Left half of the turning yoke in a robot's camera head. The right half meets it at x = 0.

Datum: pan axis at the deck; y rearward, z up.
- Pan servo between the halves, held without slip at 0.16 N m: case 12 wide, y −16.7 to 5.9, z 12.3 to 34.8; ears y −21.4 to 10.6, z 16.4 to 18.8.
- Two 2 mm tapping screws from the right half, at (y, z) = (−20.3, 21.4) and (9.7, 21.4), reach x = 6.
- Tilt axis: y 21.5, z 43. Its servo's horn has a 7 mm hub and a 1.5 mm thick arm 17 forward, with its outer face at x = 19 and a 1.4 mm screw 11.7 from the axis. 0.16 N m. The servo's boss reaches x = 14.2.
- A cradle swings 6.3 above that axis.
- Rangefinder foot, 13 wide: on z 20.3, y −33 to −24.3; M2.5 screw at (0, −28.5).
- Leads are tied near y = 21, z = 20.
- A fixed collar ends at z 11.3.
- 3,000 yearly.

Splitting the yoke on the servo's middle plane lets two halves close round case and ears. This half stops 0.2 mm short of the plane, so the screws squeeze the servo before the halves meet. Their 1.6 mm pilots are 6.8 mm deep.

It is moulded in ABS and drawn along x. Most faces lean 0.7°; the floor and the screw blocks' tops lean 4°, because mould steels shut on each other there.

A floor above the ears widens to an arm at x = 14.5, just outside the tilt servo's boss. The arm is 2.5 mm thick and grows to 4.5 mm at the horn, which lies in a pocket 1.5 mm deep. The pocket's sides carry the torque along with the small screw. The arm's round end has a 5.6 mm radius and so passes under the cradle.

Half a shelf in front carries the rangefinder. A lug behind, 1.6 mm thick with a 3.2 mm hole, holds the tie.

The model, in build123d:

```python
"""Horn yoke."""

from functools import cache
from math import radians, sqrt, tan
from build123d import *

CUT, KEEP = Mode.SUBTRACT, Mode.INTERSECT
DRAFT, SHUT_OFF = 0.7, 4  # a face leans by SHUT_OFF where a mould's cavity and core close on each other along its edge
SHUT_SLOPE = tan(radians(SHUT_OFF))
M25_CLEAR = 2.8
PILOT_2 = 1.6
PCB_HOLE = 3.2
SERVO_L = 22.6
SERVO_W = 12
SERVO_OFF = 5.4
EAR_SPAN = 32
EAR_Z = (-6.5, -4.1)
SPLINE_TIP = 7.4
HORN_T = 1.5
HORN_WEB = 1.4
HORN_HUB_D = 7
HORN_ARM = 14.6
HORN_SCREW = 11.7
PLATE_H = 3.5
PAN_SERVO_Z = PLATE_H + HORN_WEB + SPLINE_TIP
YOKE_FRONT, YOKE_BACK, YOKE_LOW, YOKE_FLOOR, YOKE_BLOCK = -24, 15.5, 14, 20.5, 24.8
YOKE_SIDE, ARM_IN, ARM_OUT, HORN_FACE, ARM_R = 9.5, 14.5, 17, 19, 5.6
YOKE_INSIDE = [(0, YOKE_FLOOR), (SERVO_W / 2, YOKE_FLOOR + SERVO_W / 2 * SHUT_SLOPE), (ARM_IN, 27), (ARM_IN, 52)]
BLOCK_TOP = [(x, YOKE_BLOCK + (x - ARM_IN / 2) * SHUT_SLOPE) for x in (0, ARM_IN)]  # of the screws' blocks
YOKE_SCREWS = [(-20.3, 21.4), (9.7, 21.4)]
YOKE_SLIT = 0.4
SHELF_FRONT, SHELF_W, SHELF_Z, SHELF_SCREW_Y = -32, 14, (17.3, 20.3), -28.5
TIE_LUG_Y, TIE_LUG_Z, TIE_LUG_W, TIE_LUG_T = 21, 20.5, 7, 1.6  # the leads are tied on it
TILT_Y = 21.5
TILT_Z = 43
TIE_EDGE = 3.5


def outline(plane, corners):
    """A face through corners (u, v) or (u, v, radius)."""
    with BuildSketch(plane) as sketch:
        Polygon(*[c[:2] for c in corners], align=None)
        for u, v, radius in (c for c in corners if len(c) == 3):
            fillet(sketch.vertices().sort_by_distance((u, v, 0))[0], radius)
    face = sketch.sketch.face()
    return face if face.normal_at().dot(plane.z_dir) > 0 else -face


def rectangle(u, v, radius=0):
    return [(a, b, radius) if radius else (a, b) for a, b in ((u[0], v[0]), (u[1], v[0]), (u[1], v[1]), (u[0], v[1]))]


def both(size, middle=0):
    return middle - size / 2, middle + size / 2


def teardrop(big, small, length, at=(0, 0)):
    """Corners of a horn-shaped outline that points to -u."""
    lean = (big - small) / length
    half = lambda u: (big + u * lean) / sqrt(1 - lean ** 2)
    ends = ((big, big - 0.05), (-length - small, small - 0.05))
    return [(at[0] + u, at[1] + s * half(u), r) for (u, r), s in zip((ends[0], ends[0], ends[1], ends[1]), (-1, 1, 1, -1))]


def prism(corners, start, end, plane=Plane.XY, taper=0, mode=Mode.ADD):
    """The outline from start to end along the plane's normal; taper narrows it toward end."""
    face = outline(plane.offset(start), corners)
    return extrude(face if end > start else -face, abs(end - start), taper=taper, mode=mode)


def rod(d, start, end, at=(0, 0), plane=Plane.XY, taper=0, mode=Mode.ADD):
    """A round from start to end along the plane's normal; taper narrows it toward end."""
    length = abs(end - start)
    way = Plane(plane.from_local_coords((*at, start)), z_dir=plane.z_dir * (1 if end > start else -1))
    narrow = d / 2 - length * tan(radians(taper))
    return add(Solid.make_cone(d / 2, narrow, length, way) if taper else Solid.make_cylinder(d / 2, length, way), mode=mode)


@cache
def yoke_pocket():
    """The room of the pan servo's case and ears in one yoke half; under the ears it flares toward the slit."""
    depth, play = SERVO_W / 2 - 0.02, 0.4
    ears = [PAN_SERVO_Z - z for z in reversed(EAR_Z)]
    with BuildPart() as part:
        prism(rectangle(both(SERVO_L + play, -SERVO_OFF), (ears[0], YOKE_BLOCK + 2)), 0, depth, Plane.YZ, DRAFT)
        prism(rectangle(both(SERVO_L + play + 2 * depth * SHUT_SLOPE, -SERVO_OFF), (YOKE_LOW - 2, ears[1])), 0, depth, Plane.YZ, SHUT_OFF)
        prism(rectangle(both(EAR_SPAN + 1.5 * play, -SERVO_OFF), (ears[0] - play / 2, ears[1] + play / 2)), 0, depth, Plane.YZ, DRAFT)
    return part.part


@cache
def yoke_half():
    """What both halves share, on the +x side."""
    tilt, top = (TILT_Y, TILT_Z), YOKE_INSIDE[-1][1]
    section = [(0, YOKE_LOW), (YOKE_SIDE, YOKE_LOW), (YOKE_SIDE, 19.6), (ARM_OUT, 25.6), (ARM_OUT, top), *reversed(YOKE_INSIDE)]
    side = [(YOKE_FRONT, YOKE_LOW), (YOKE_BACK, YOKE_LOW), (YOKE_BACK, TILT_Z), (4.6, TILT_Z + 3), (YOKE_FRONT + 2, 26.6), (YOKE_FRONT, 24.9)]
    (front, _), (rear, _) = YOKE_SCREWS
    with BuildPart() as blocks:
        for y in ((YOKE_FRONT - 1, front + 3.9), both(7.2, rear + 0.3)):
            prism(rectangle(y, (YOKE_FLOOR - 1, YOKE_BLOCK + 1)), 13, 0, Plane.YZ, DRAFT)
        prism([(0, YOKE_FLOOR - 0.5), (YOKE_SIDE - 1, YOKE_FLOOR - 0.5), *reversed(BLOCK_TOP)], -40, 40, Plane.XZ, mode=KEEP)
    with BuildPart() as part:
        prism(section, -40, 40, Plane.XZ)
        add(blocks.part)
        prism(side, 0, ARM_OUT, Plane.YZ, DRAFT, KEEP)
        prism(teardrop(ARM_R, 4.2, HORN_ARM, tilt), ARM_IN, ARM_OUT, Plane.YZ, DRAFT)
        prism(rectangle((SHELF_FRONT, YOKE_FRONT + 1), SHELF_Z), 0, SHELF_W / 2, Plane.YZ, DRAFT)
        for y in (-15, 5):
            prism([(YOKE_SIDE - 0.5, 17.6), (YOKE_SIDE + 2.8, 22.1), (YOKE_SIDE - 0.5, 20.5)], -y - 0.7, -y + 0.7, Plane.XZ)  # gussets
        add(yoke_pocket(), mode=CUT)
        rod(M25_CLEAR, SHELF_Z[0] - 1, SHELF_Z[1] + 1, (0, SHELF_SCREW_Y), mode=CUT)
        split(bisect_by=Plane.YZ.offset(YOKE_SLIT / 2))
    return part.part


tilt, (front, back), (low, top) = (TILT_Y, TILT_Z), both(TIE_LUG_W, TIE_LUG_Y), both(TIE_LUG_W, TIE_LUG_Z)
lug = [(YOKE_BACK - 2, low), (back, low, 1.5), (back, top, 1.5), (front, top, 1.5), (front, YOKE_FLOOR - 0.5), (YOKE_BACK - 2, YOKE_FLOOR - 0.5)]
with BuildPart() as part:
    add(yoke_half())
    prism(teardrop(ARM_R - 0.5, 3.8, HORN_ARM, tilt), ARM_OUT, HORN_FACE, Plane.YZ, DRAFT)
    prism(teardrop(HORN_HUB_D / 2 + 0.25, 2.55, HORN_ARM, tilt), HORN_FACE - HORN_T, HORN_FACE, Plane.YZ, mode=CUT)
    rod(HORN_HUB_D + 0.4, HORN_FACE, ARM_IN, tilt, Plane.YZ, DRAFT, CUT)
    rod(1.1, ARM_IN, HORN_FACE, (TILT_Y - HORN_SCREW, TILT_Z), Plane.YZ, mode=CUT)
    prism(lug, YOKE_SLIT / 2, YOKE_SLIT / 2 + TIE_LUG_T, Plane.YZ, DRAFT)
    rod(PCB_HOLE, 0, YOKE_SLIT + TIE_LUG_T, (TIE_LUG_Y, top - TIE_EDGE), Plane.YZ, mode=CUT)
    for at in YOKE_SCREWS:
        rod(PILOT_2, 0, 7, at, Plane.YZ, DRAFT, CUT)

result = part.part
```
